This piece holds the glass and edge profiles of a cabinet door. The cabinet has a left and a right door, 800 a year in all. Datum: the door's outer face and mid-height, with x measured from the cabinet's middle.

- A handle profile 481 mm long, centred at mid-height, ends at x = 37 mm; its tongue runs on to 58 mm, 1.5 mm behind the outer face.
- A hinge profile 487 mm long fills x = 252 to 270 mm, from 1.5 to 16.5 mm behind the face.
- The glass is 188 × 442 × 4 mm, centred at x = 153.5 mm, and is bonded from behind.
- A door stay pivots on an M4 captive nut at the top edge, at x = 166 mm, 9.5 mm behind the face. A 50 N pull on the handle at full opening loads it with 250 N.
- Grease, steam and wet cleaning; no water may stand inside.
- The visible border is black.

One flat face can carry all three bonded neighbours, so the frame is a single 304 sheet, 1.5 mm thick, laser-cut, folded and powder coated black. All of them lie against the back of that face.

The window is 172 × 430 mm. It laps the glass by 8 mm at the sides and 6 mm at top and bottom, which is the bonding width.

Flanges 16.5 mm deep at top and bottom stiffen the face and match the depth of the hinge profile. They stop short of that profile, while the face runs on over it to x = 270 mm.

The stay's nut sits in a 5.4 mm hole in the top flange. Its 250 N gives 250 / (5.4 × 1.5) = 31 MPa of bearing pressure. The same hole is cut in the bottom flange, where it drains the door. With that the frame is symmetric from top to bottom, so one piece turned over serves the other door.

The part in CadQuery (millimetres):

```python
"""Door frame."""

import cadquery as cq

SHEET = 1.5
CLINCH = {4: (5.4, 7.9), 5: (6.4, 8.7)}
NUT_HOLE = CLINCH[4][0]
HALF = 270
DOOR_H = 487
DOOR_T = 16.5
DOOR_BORDER = 30.5
HANDLE_X = 37
STILE_W = 18
STAY_PIN = (166, 9.5)


def block(x, y, length, depth, height):
    """A box from x and y on, centred on z = 0."""
    return cq.Workplane("XY", origin=(x, y, 0)).box(length, depth, height, centered=(False, False, True))


top = DOOR_H / 2
left = HANDLE_X + 0.2
fold_l = HALF - STILE_W - HANDLE_X - 0.7

# folded sheet, open to the back and at both ends
inside = block(left, SHEET, fold_l, DOOR_T - SHEET, DOOR_H - 2 * SHEET).edges("|X and <Y").fillet(SHEET)
frame = block(left, 0, fold_l, DOOR_T, DOOR_H).edges("|X and <Y").fillet(2 * SHEET).cut(inside)

# front sheet and its window
frame = frame.union(block(left, 0, HALF - left, SHEET, DOOR_H - 4 * SHEET - 1))
window = block(
    HANDLE_X + DOOR_BORDER, 0, HALF - HANDLE_X - 2 * DOOR_BORDER, SHEET, DOOR_H - 2 * DOOR_BORDER + 4
).edges("|Y").fillet(1)
frame = frame.cut(window)

# the upper hole takes the stay's nut and the lower one drains
frame = frame.cut(cq.Workplane("XY").center(*STAY_PIN).circle(NUT_HOLE / 2).extrude(top, both=True))

result = frame
```
